- First gear behind a small stepper motor that swings a tool arm.
- Drives a brass wheel: module 0.5, 20° pressure angle, 68 teeth, 4 mm wide. The stage must reduce 4:1.
- Motor shaft: plain, 5 mm with a tolerance of 0 / −0.013 mm. Its end lies 0.5 mm beyond the wheel's far face; on the motor's side a frame begins 2.5 mm from the wheel.
- Torque: 0.076 N m, in both directions, with frequent starts.
- The arm's position is counted in motor steps, so the pinion must never slip.
- Closed housing, little grease, 5 to 40 °C.
- 500 a year.

A ratio of 4:1 on 68 teeth makes 17 teeth, just enough for a 20° tooth without undercut. The torque puts 0.076 / 0.00425 = 18 N on the teeth, roughly 30 MPa at the root over 4 mm of width. Brass C360 carries that, and it turns and hobs cleanly.

The shaft has no flat, and the root circle is only 7.25 mm across, so there is no room for a set screw in the teeth. I press the pinion on. A bore reamed to 4.97 mm is 0.017 to 0.03 mm tight over the shaft's whole tolerance and leaves 1.1 mm of wall under the teeth. A 0.3 mm chamfer at the motor's end leads the shaft in.

At 6 mm wide, the pinion ends flush with the shaft. It overlaps the wheel on both sides and stays 1 mm clear of the frame.

CAD program (FreeCAD, mm):

```python
"""Motor pinion."""

import math
import FreeCAD as App
import Part
from FreeCAD import Vector


def polar(radius, angle):
    return Vector(radius * math.cos(math.radians(angle)), radius * math.sin(math.radians(angle)), 0)


MODULE = 0.5
BACKLASH = 0.04
PINION_TEETH = 17
NEMA14 = (35, 28, 26, 3, 22, 5, 16)
WHEEL_B = 4
PINION_PRESS = 0.03  # tight on a motor shaft at the low end of its tolerance too
PINION_BORE = NEMA14[5] - PINION_PRESS


def cone_mouth(shape, z, d, mouth):
    depth = (mouth - d) / 2
    return shape.cut(Part.makeCone(d / 2, mouth / 2, depth, Vector(0, 0, z - depth)))


def involute(teeth):
    """A spur gear of 20 degrees with a tooth on +x."""
    pitch_r, angle = MODULE * teeth / 2, math.radians(20)
    base, root, tip = pitch_r * math.cos(angle), pitch_r - 1.25 * MODULE, pitch_r + MODULE
    roll = lambda r: math.tan(math.acos(min(base / r, 1))) - math.acos(min(base / r, 1))
    half = lambda r: math.degrees((math.pi * MODULE - BACKLASH) / 4 / pitch_r + roll(pitch_r) - roll(r))
    edges = []
    for i in range(teeth):
        turn = 360 * i / teeth
        rising, falling = ([polar(r, turn + side * half(r)) for r in (root, pitch_r, tip)] for side in (-1, 1))
        edges += [
            Part.Arc(*rising).toShape(),
            Part.LineSegment(rising[2], falling[2]).toShape(),
            Part.Arc(*falling[::-1]).toShape(),
            Part.LineSegment(falling[0], polar(root, turn + 360 / teeth - half(root))).toShape(),
        ]
    return Part.Face(Part.Wire(edges))


teeth = PINION_TEETH
width = WHEEL_B + 2
bore = PINION_BORE

gear = involute(teeth).extrude(Vector(0, 0, width))
gear = gear.cut(Part.makeCylinder(bore / 2, width))
gear = cone_mouth(gear, width, bore, bore + 0.6)

result = gear
Part.show(result)
```
